- Push button that frees the latch of a drone arm's folding joint. A thumb presses it 4.5 mm, and a spring returns it.
- Distances run outward from the arm's axis, along the button's line of travel.
- It slides in 5.2 mm holes through two walls, at 10 to 11.4 and at 24.4 to 28. Between them is an open pocket.
- It carries a hardened latch pin, 3 mm thick and 30 mm long, crosswise at 17.5. The pin is pushed in from above after this part is in place, and must not work loose. Slots in the joint take the latch load.
- The spring, 7.5 mm outside, stands on the outer wall at 28 and is 12 mm long at rest.
- Inside 10 run motor leads.
- Force: 4 to 11 N from the spring.
- Exposed to rain and dust. 1,800 a year.

Since the joint's slots take the latch load, this part only moves the pin. It is turned from 303 stainless, which needs no plating in the wet, and passivated.

The stem is 5 mm thick, for 0.2 mm of play in the guides. It ends at 9.6, just through the inner wall, so it is guided at both ends and stands only 0.4 mm into the leads' space at rest. Pressed, it reaches about 5 mm into it. The 9.5 mm head, 2.2 mm thick, covers the spring and gives the thumb a flat face with a chamfered rim.

The latch pin's hole is reamed to 2.98 mm for a press fit and leaves 1 mm of steel on each side. A countersink on top guides the pin in. Opposite it, a flat 6 mm long and 0.5 mm deep rests on an anvil in the open pocket, so the pressing force doesn't bend the stem.

The part in FreeCAD (millimetres):

```python
"""Plunger."""

import FreeCAD as App
import Part
from FreeCAD import Vector

PRESS = 0.02
LATCH_Y = 17.5
LATCH_PIN_D = 3
PLUNGER_D = 5
PLUNGER_TIP = 9.6
PLUNGER_HEAD_Y = 40
PLUNGER_HEAD = (9.5, 2.2)
PLUNGER_FLAT, PLUNGER_SINK_D = (6, 0.5), 3.6  # the flat lies on the anvil while the pin is pressed in


def revolved(*points):
    """A turned shape about z, from its (radius, z) corners."""
    corners = [Vector(r, 0, z) for r, z in points]
    face = Part.Face(Part.makePolygon(corners + corners[:1]))
    return face.revolve(Vector(0, 0, 0), Vector(0, 0, 1), 360)


def plunger_profile():
    """From the tip down to the button; z = 0 is the spring's seat under the head."""
    r, (head_d, head_t), tip = PLUNGER_D / 2, PLUNGER_HEAD, PLUNGER_HEAD_Y - PLUNGER_TIP
    return [(0, tip), (r - 0.3, tip), (r, tip - 0.3), (r, 0), (head_d / 2, 0), (head_d / 2, 0.5 - head_t), (head_d / 2 - 0.5, -head_t), (0, -head_t)]


plunger = revolved(*plunger_profile())

pin_z = PLUNGER_HEAD_Y - LATCH_Y
hole = Part.makeCylinder((LATCH_PIN_D - PRESS) / 2, 2 * PLUNGER_D, Vector(0, PLUNGER_D, pin_z), Vector(0, -1, 0))

# the 90 degree countersink starts 0.5 outside the plunger
sink_r = PLUNGER_SINK_D / 2 + 0.5
sink = Part.makeCone(sink_r, 0, sink_r, Vector(0, PLUNGER_D / 2 + 0.5, pin_z), Vector(0, -1, 0))

flat = Part.makeBox(
    PLUNGER_D, PLUNGER_D, PLUNGER_FLAT[0],
    Vector(-PLUNGER_D / 2, PLUNGER_FLAT[1] - PLUNGER_D / 2 - PLUNGER_D, pin_z - PLUNGER_FLAT[0] / 2),
)

result = plunger.cut(hole).cut(sink).cut(flat).removeSplitter()
Part.show(result)
```
